The upper half of a clamp holds a 3 kg barrel on a robot's tilting mount and opens to change it. Sizes are in mm from the barrel's axis at the clamp's middle. The barrel is 72 in diameter there over a length of 58.4, with larger shoulders beyond. The lower half ends 0.5 below the axis. On one side it has two M5 threads, 47.5 out and 16 fore and aft of the middle. On the other, a 5 mm hinge pin runs 45 out and 1 below the axis, with a gap of 34.2 between the lower half's knuckles, which are 6.5 in radius. A camera rail, 21.2 wide, lies on top at 43 above the axis, held by two M4 screws on the centreline, 5 ahead of and 11 behind the middle; they reach 5.5 below the rail. Bumps load the barrel with 150 N in any direction, in all weathers. Production is 50 a year.

The bore, the hinge and the flat for the rail must stay true to each other, so I profile the cap from one block of 6061 along the bore. The screw holes and the knuckle's clearances follow from above and below. The 2 mm step beside the rail's flat is drawn sharp but keeps the cutter's radius; the rail ends 31 short of the step.

It is 58 long, to fit between the barrel's shoulders. Its underside stops 0.5 above the axis, which leaves a 1 mm slit, so the screws close on the barrel and not on the other half. Tightened to 1 N m, each M5 pulls about 1 kN. With the hinge's reaction the barrel is pressed with 4.1 kN, and at a friction of 0.15 it resists 1.2 kN lengthwise against 150 N. The pin sees 2.1 kN in double shear, 54 MPa.

The crown is 7 thick, so the rail's screws end 1.5 short of the barrel. The clamp screws' heads sit 30 deep in 9 mm holes, which keeps the screws short. The 34 mm knuckle slopes into the bore so that the cap can swing.

The part in CadQuery (millimetres):

```python
"""Clamp cap. The barrel's axis runs along x at z = 73 (BORE_Z), with the front toward -x."""

import math
import cadquery as cq

CORNER = 6.5
BORE_Z, BORE_D, CLAMP_L, CLAMP_Y, CLAMP_TOP, CLAMP_SLIT = 73, 72, 58, 42, 116, 1
LUG_Y = 54
LUG_TOP = 118
LUG_SCREWS = [(-16, 47.5), (16, 47.5)]
LUG_SEAT = 88
HINGE_Y, HINGE_Z, HINGE_R, HINGE_PIN, KNUCKLE = -45, 72, 6.5, 5, 34
RAIL_SCREWS = (-5, 11)
CLEAR = {2: 2.4, 2.5: 2.9, 3: 3.4, 4: 4.5, 5: 5.5, 8: 8.4}

y = -CLAMP_Y - CORNER
z = HINGE_Z + math.sqrt((HINGE_R + CORNER) ** 2 - (y - HINGE_Y) ** 2)
under = BORE_Z + CLAMP_SLIT / 2
lip = (0.2 - BORE_D / 2, under)
slope = math.atan2(lip[1] - HINGE_Z, lip[0] - HINGE_Y) - math.acos(HINGE_R / math.dist(lip, (HINGE_Y, HINGE_Z)))
blend = HINGE_R / (HINGE_R + CORNER)

cap = (
    cq.Workplane("YZ")
    .moveTo(-CLAMP_Y, CLAMP_TOP)
    .lineTo(-CLAMP_Y, z)
    # the knuckle blends into the side
    .tangentArcPoint((HINGE_Y + blend * (y - HINGE_Y), HINGE_Z + blend * (z - HINGE_Z)), relative=False)
    .threePointArc(
        (HINGE_Y - HINGE_R, HINGE_Z),
        (HINGE_Y + HINGE_R * math.cos(slope), HINGE_Z + HINGE_R * math.sin(slope)),
    )
    .lineTo(*lip)  # it slopes to the bore, so that the cap can swing
    .lineTo(LUG_Y, under)
    .lineTo(LUG_Y, LUG_TOP)
    .lineTo(CLAMP_Y, LUG_TOP)
    .lineTo(CLAMP_Y, CLAMP_TOP)
    .close()
    .extrude(CLAMP_L / 2, both=True)
)
bore = cq.Workplane("YZ", origin=(0, 0, BORE_Z)).circle(BORE_D / 2).extrude(CLAMP_L / 2, both=True)
cap = cap.cut(bore)

# room for the lower half's knuckles
room = (
    cq.Workplane("XY", origin=(0, HINGE_Y, HINGE_Z + HINGE_R + 0.5))
    .pushPoints([(k * (KNUCKLE / 2 + 10), 0) for k in (-1, 1)])
    .box(20, 30, 20, centered=(True, True, False))
    .translate((0, 0, -20))
)
cap = cap.cut(room)

# hinge pin
cap = (
    cap.copyWorkplane(cq.Workplane("YZ", origin=(KNUCKLE / 2, 0, 0)))
    .pushPoints([(HINGE_Y, HINGE_Z)])
    .hole(HINGE_PIN + 0.05, KNUCKLE)
)
# lug screws
cap = (
    cap.copyWorkplane(cq.Workplane("XY", origin=(0, 0, LUG_TOP)))
    .pushPoints(LUG_SCREWS)
    .cboreHole(CLEAR[5], 9, LUG_TOP - LUG_SEAT, LUG_TOP - BORE_Z)
)
# rail screws
cap = (
    cap.copyWorkplane(cq.Workplane("XY", origin=(0, 0, CLAMP_TOP)))
    .pushPoints([(x, 0) for x in RAIL_SCREWS])
    .hole(4, CLAMP_TOP - BORE_Z - BORE_D / 2 + 0.5)
)

result = cap
```
